A motor's speed controller is wrapped in shrink sleeve, and its power transistors need help to shed heat. Origin: centre of the transistor group, on the controller board, which is 40 x 23 mm.

- Six transistors, each 3.3 x 3.3 mm and 1 mm high, stand at x = ±4.4 and y = -7.2, 0 and 7.2.
- A soft thermal pad, 0.5 mm thick, covers them and sticks to this piece.
- The board ends at x = 9 and y = ±11.5. The sleeve is shrunk tightly over everything and must not be cut.
- The transistors take turns to carry up to 12 A, so heat should be shared between them.
- Air from the propeller passes outside the sleeve.
- It flies with the aircraft, so a few grams at most.
- 2,000 a year.

Since the transistors conduct in turn, a flat plate across all six lets the idle ones' area help the busy ones. Fins would only pierce the sleeve.

I laser-cut it from 5052-H32 sheet, which conducts heat well and needs no bending or machining. It is 17 x 20 mm. The transistors cover 12.1 x 17.7 mm, so the plate overlaps them on every side and still stays within the board's edges.

At 1.52 mm thick it weighs 17 x 20 x 1.52 mm³ x 2.7 g/cm³ = 1.4 g. It stays flat when the sleeve shrinks, and so presses evenly on the pad.

The corners have a 1.5 mm radius, and the piece is tumbled after cutting. A sharp corner or burr would cut the tight sleeve.

The model, in FreeCAD:

```python
"""Heat spreader. The origin is the middle of its outer face, 3.02 mm from the controller board; z points toward the board."""

import FreeCAD as App
import Part
from FreeCAD import Vector

SPREADER_L = 17
SPREADER_W = 20
SPREADER_T = 1.52
SPREADER_CORNER = 1.5


spreader = Part.makeBox(
    SPREADER_L, SPREADER_W, SPREADER_T, Vector(-SPREADER_L / 2, -SPREADER_W / 2, 0)
)
corners = [
    e
    for e in spreader.Edges
    if abs(e.Vertexes[0].Point.z - e.Vertexes[-1].Point.z) > SPREADER_T / 2
]
spreader = spreader.makeFillet(SPREADER_CORNER, corners)

result = spreader
Part.show(result)
```
